A small window in the side wall of a camera drone needs a cover that is pushed in by thumb, stays put in flight and can be taken out again. Take the middle of the window on the wall's outer face as datum, with z outward. The wall is 1.2 mm thick. The window is 12 × 10 mm with 1.2 mm corners down to z = -0.6, then steps in to 10 × 8 mm with 0.8 mm corners through the rest of the wall. The cover should finish flush outside. It carries only its own weight, air flow and vibration, outdoors in dry weather from 0 to 40 °C. 20,000 are needed a year.

The cover has to hold itself in a plain stepped window, so I make it of TPE and let it deform. One injection moulding does it, with no screw or separate clip.

A flange of 11.7 × 9.7 × 0.6 mm fills the outer step flush, with 0.15 mm free all round. Behind it a 9.9 × 7.9 mm plug passes the inner opening. At z = -1.3, just 0.1 mm behind the wall, a bead steps out to 10.8 × 8.8 mm, so it catches 0.4 mm on each side. From there it tapers at 30° to its end, which leads it in.

A solid plug would be stiff to push through. I hollow it from behind with a 7.8 × 5.8 mm pocket, which leaves a rim about 1 mm thick that can bend inward and a 1 mm face. The same softness lets the bead strip out of the mould without a slide. A 1 mm hole passes through the face 2 mm below the middle.

CAD program (OpenSCAD, mm):

```openscad
// Side hatch.

$fn = 96;

WALL = 1.2;
HATCH = [12, 10];

bead_r = 1.4;
bead_h = 1;
bead_taper = 30;
eps = 0.01;

module rectangle_rounded(x, y, r) {
    offset(r = r)
        square([x - 2 * r, y - 2 * r], center = true);
}

// snap bead, narrowing downwards
module snap_bead() {
    x = (HATCH[0] - 1.2) / 2 - bead_r;
    y = (HATCH[1] - 1.2) / 2 - bead_r;
    hull()
        for (sx = [-1, 1], sy = [-1, 1])
            translate([sx * x, sy * y, -bead_h])
                cylinder(h = bead_h, r1 = bead_r - bead_h * tan(bead_taper), r2 = bead_r);
}

difference() {
    union() {
        translate([0, 0, -WALL / 2])
            linear_extrude(WALL / 2)
                rectangle_rounded(HATCH[0] - 0.3, HATCH[1] - 0.3, 1.1);

        // plug, sunk slightly into the bead
        translate([0, 0, -WALL - 0.1 - eps])
            linear_extrude(WALL + 0.1)
                rectangle_rounded(HATCH[0] - 2.1, HATCH[1] - 2.1, 0.8);

        translate([0, 0, -WALL - 0.1])
            snap_bead();
    }

    // pocket from below
    translate([0, 0, -3])
        linear_extrude(2)
            rectangle_rounded(HATCH[0] - 4.2, HATCH[1] - 4.2, 0.8);

    translate([0, -2, -3])
        cylinder(h = 3 + eps, r = 0.5);
}
```
